The hollow input shaft of a robot's roll reducer points up and needs a wheel for an HTD 5M belt, 15 mm wide, that turns it at the same speed as a motor wheel of 32 teeth, up to 5000 rpm. The shaft's end is 42 mm in diameter with six M3 threads on a 35.5 mm circle, the belt's middle runs 8.5 mm above the end face, and the reducer's housing begins 6 mm below it. A 25 mm tool shaft slides and turns through the middle, and the belt must be kept from dropping onto the housing; 200 a year.

Equal speed means 32 teeth, 49.8 mm over the tips. Between the shaft's 42 mm end and the tooth roots there is only 1.7 mm, no room for a hub or a key, so the wheel is screwed to the shaft's end face.

Six 3.4 mm holes run through the full toothed width, with 2.5 mm of metal toward the bore and 3.2 toward the roots. The 27 mm bore clears the tool shaft by 1 mm all round.

A 4 mm rim below the teeth does two jobs. It stands 3 mm over the tips to catch the belt, and its 42 mm recess fits over the shaft's end and centres the wheel. It stays 2 mm above the housing. The upper side has no rim, so a belt slips on from there.

I turn it from 6061-T6, which keeps the inertia low at 5000 rpm, and mill the grooves.

The part in CadQuery (millimetres):

```python
"""Reducer pulley, drawn upside down: the upper end of its teeth lies on z = 0, and the rim is at +z."""

import math
import cadquery as cq

CLEAR = {3: 3.4, 4: 4.5, 5: 5.5, 6: 6.6, 8: 9, 10: 11, 12: 13.5}
LEAD_IN = 0.5
WAVE_BORE = 29
WAVE_IN_D = 42
WAVE_IN_PCD = 35.5
WAVE_IN_SCREWS = 6
BELT_PITCH = 5
BELT_LAND = 0.57
TOOTH_FACE = 17
ROOT_R, TIP_R, FLANK, GROOVE_DEPTH = 1.6, 0.5, 6, 2.2  # the groove of ISO 13050, H5M
ROLL_TEETH = 32
RIM_H = 3
RIM_T = 4


def polar(r, angle):
    return r * math.cos(math.radians(angle)), r * math.sin(math.radians(angle))


def pitch_radius(teeth):
    return teeth * BELT_PITCH / (2 * math.pi)


def tip_radius(teeth):
    return pitch_radius(teeth) - BELT_LAND


def groove_side(teeth):
    """The +y side of the groove at +x: where it leaves the tips, the middle of the tip's radius, both ends of its flank, and its root."""
    r, along, across = tip_radius(teeth), cq.Vector(*polar(1, FLANK)), cq.Vector(*polar(1, FLANK + 90))
    root = cq.Vector(r - GROOVE_DEPTH + ROOT_R, 0)
    start = root + across * (ROOT_R + TIP_R)
    corner = start + along * (math.sqrt((r - TIP_R) ** 2 - start.dot(across) ** 2) - start.dot(along))  # the centre of the tip's radius
    middle = (math.degrees(math.atan2(corner.y, corner.x)) + FLANK - 90) / 2
    points = (
        corner.normalized() * r,
        corner + cq.Vector(*polar(TIP_R, middle)),
        corner - across * TIP_R,
        root + across * ROOT_R,
        root - cq.Vector(ROOT_R, 0),
    )
    return [(p.x, p.y) for p in points]


def toothed_wheel(teeth):
    r, (*upper, root) = tip_radius(teeth), groove_side(teeth)
    lower = [(x, -y) for x, y in upper]
    step = 360 / teeth
    land = polar(r, step / 2)

    def at(point, angle):
        c, s = polar(1, angle)
        return point[0] * c - point[1] * s, point[0] * s + point[1] * c

    profile = cq.Workplane("XY").moveTo(*lower[0])
    for k in range(teeth):
        a = k * step
        profile = (
            profile.threePointArc(at(lower[1], a), at(lower[2], a))
            .lineTo(*at(lower[3], a))
            .threePointArc(at(root, a), at(upper[3], a))
            .lineTo(*at(upper[2], a))
            .threePointArc(at(upper[1], a), at(upper[0], a))
            .threePointArc(at(land, a), at(lower[0], (k + 1) % teeth * step))
        )
    return profile.close().extrude(TOOTH_FACE)


# the rim, with the seat and its lead-in
rim = (
    cq.Workplane("XY", origin=(0, 0, TOOTH_FACE))
    .circle(tip_radius(ROLL_TEETH) + RIM_H)
    .circle(WAVE_IN_D / 2)
    .extrude(RIM_T)
    .faces(">Z")
    .edges(cq.selectors.RadiusNthSelector(0))
    .chamfer(LEAD_IN)
)

wheel = (
    toothed_wheel(ROLL_TEETH)
    .faces("<Z")
    .workplane(origin=(0, 0, 0))
    .hole(WAVE_BORE - 2)
    .faces("<Z")
    .workplane(origin=(0, 0, 0))
    .polarArray(WAVE_IN_PCD / 2, 0, 360, WAVE_IN_SCREWS)
    .hole(CLEAR[3])
    .union(rim)
)

result = wheel
```
